Each folding leg of a flying stretcher hangs from one of these, under an aluminium frame rail 25 mm wide. Set x = 0 at the leg's pivot, aft positive, and z = 0 at the rail's underside. Over the front two brackets the rail ends at x = -175. The leg, 32 mm wide over its bushes, turns on a 12 mm pin at z = -30. It points aft when folded and swings down from there.

Two plastic shoes, one on each side of the leg's plane, guide a cross bar at z = -41 from x = -59 to -209. Their tongues are 34 mm long, 31 high and 2.5 thick. In a hard landing the bar is between x = -209 and -159, each shoe pulls down with 840 N and the pin pushes up with 3.7 kN. A cover goes over the outboard side on M4 screws at x = -212 and -42, z = -11.5. The same part should serve left and right, in mud and rain. 400 a year.

Two cheeks joined at the top are a channel, so I start from an extruded 6061 one, 38 x 85 x 2.5 mm, open downward and 33 mm wide inside. It is sawn 260 mm long and its back is welded to the rail. The pivot is reamed through both cheeks after welding, so heat cannot pull the holes out of line. The pin's 3.7 kN bears on 2 x 12 x 2.5 mm2, or 62 MPa.

A slot of 184 x 31.6 mm is milled in each cheek. It holds the shoe's whole travel, and its front end is the stop. Under it the cheek keeps 28 mm. In front of the slot only 10 mm are left, too little to clamp that strip, so I take it as a beam on two supports. With the bar at x = -159 it sees about 110 MPa at 840 N, and 6061-T6 yields at 240; the slot's corners see more and are rounded by 3 mm. On the front pair the bracket reaches 61 mm past the rail's end. Even if both shoes' 1680 N hang at its tip, 56 mm out, the channel above the slot sees about 125 MPa at the slot's edge and 60 at the weld, where heat leaves the alloy a good 100. Toward the pivot no shoe pulls down in a landing, so the lower edge rises there and saves mass. Cover threads in both cheeks make it fit either side.

The model, in build123d:

```python
"""Leg bracket."""

from collections import namedtuple
from build123d import *

Drill = namedtuple("Drill", "d at along depth kind pitch", defaults=["drill", None])  # kind: drill, ream, tap, countersunk, or sink for a lead-in alone; pitch: of a fine thread
AFT = (1, 0, 0)
RIGHT = (0, 1, 0)
LEFT = (0, -1, 0)
BOTH = (-1, 1)
BASED = (Align.CENTER, Align.CENTER, Align.MIN)
LEAD_IN, SUNK_M4 = 0.4, 9  # the countersink for ISO 10642
PIVOT_Z = -30
FOLD_ANGLE = 12
PIVOT_D = 12
LUG = (457, -35)
BRACE_RUN = 517
BRACE_RISE = 11
STROKE = 145
OVERTRAVEL = 5
BRACKET_T, BRACKET_GAP, BRACKET_H, BRACKET_FROM, BRACKET_TO, BRACKET_CORNER = 2.5, 33, 85, -236, 24, 14  # as long as the slider's stroke needs
BRACKET_EDGE = [(BRACKET_FROM, -BRACKET_H), (-110, -BRACKET_H), (-36, -72), (BRACKET_TO, -40)]  # x, z
COVER_SCREW_X = (-212, -42)
COVER_SCREW_Z = -11.5
SHOE_L = 34
SHOE_H = 31
SHOE_R = 4
SHOE_PLAY = 0.6
FOLDED = Rot(0, FOLD_ANGLE, 0)
SLIDER = (FOLDED * Pos(LUG[0] - BRACE_RUN, 0, LUG[1] + BRACE_RISE)).position + Vector(0, 0, PIVOT_Z)
BRACKET_W = BRACKET_GAP + 2 * BRACKET_T


def reamed_across(d, width, z):
    """A reamed hole along y, with a lead-in on both sides."""
    return [Drill(d, (0, -width / 2, z), RIGHT, width + 8, "ream"), Drill(d, (0, width / 2, z), LEFT, 1, "sink")]


BRACKET_HOLES = [*reamed_across(PIVOT_D, BRACKET_W, PIVOT_Z),
                 *(Drill(4, (x, s * BRACKET_W / 2, COVER_SCREW_Z), (0, -s, 0), BRACKET_T + 4, "tap") for x in COVER_SCREW_X for s in BOTH)]  # one bracket serves both sides


def drill(holes):
    """Cuts these holes from the part that is being built."""
    for hole in holes:
        with Locations(Plane(hole.at, z_dir=hole.along)):
            Cylinder(hole.d / 2, hole.depth, align=BASED, mode=Mode.SUBTRACT)
            if hole.kind in ("ream", "sink"):
                Cone(hole.d / 2 + LEAD_IN, hole.d / 2, LEAD_IN, align=BASED, mode=Mode.SUBTRACT)
            if hole.kind == "countersunk":
                Cone(SUNK_M4 / 2, hole.d / 2, (SUNK_M4 - hole.d) / 2, align=BASED, mode=Mode.SUBTRACT)


def bracket_slot():
    """The slot for a shoe, in x and z of the bracket: its front end stops the slider."""
    with BuildSketch() as slot:
        with Locations((SLIDER.X - (STROKE - OVERTRAVEL) / 2, SLIDER.Z)):
            RectangleRounded(STROKE + OVERTRAVEL + SHOE_L + 0.1, SHOE_H + SHOE_PLAY, SHOE_R - 1)
    return slot.sketch


def bracket_side():
    with BuildSketch() as side:
        Polygon((BRACKET_FROM, 0), *BRACKET_EDGE, (BRACKET_TO, 0), align=None)
        fillet(side.vertices().sort_by(Axis.Y)[:len(BRACKET_EDGE)], BRACKET_CORNER)
    return side.sketch


def channel(plane, width, height, t):
    """The section of a channel, open toward the plane's y, with inside radii of one thickness."""
    with BuildSketch(plane) as section:
        with Locations((0, height)):
            RectangleRounded(width, 2 * height, 2 * t)
            RectangleRounded(width - 2 * t, 2 * (height - t), t, mode=Mode.SUBTRACT)
        split(bisect_by=Plane.ZX.offset(height), keep=Keep.BOTTOM)
    return section.sketch


with BuildPart() as bracket:
    extrude(channel(Plane((BRACKET_FROM, 0, 0), LEFT, AFT), BRACKET_W, BRACKET_H, BRACKET_T), amount=BRACKET_TO - BRACKET_FROM)
    extrude(Plane.XZ * bracket_side(), amount=BRACKET_W, both=True, mode=Mode.INTERSECT)
    extrude(Plane.XZ * bracket_slot(), amount=BRACKET_W, both=True, mode=Mode.SUBTRACT)
    drill(BRACKET_HOLES)

result = bracket.part
```
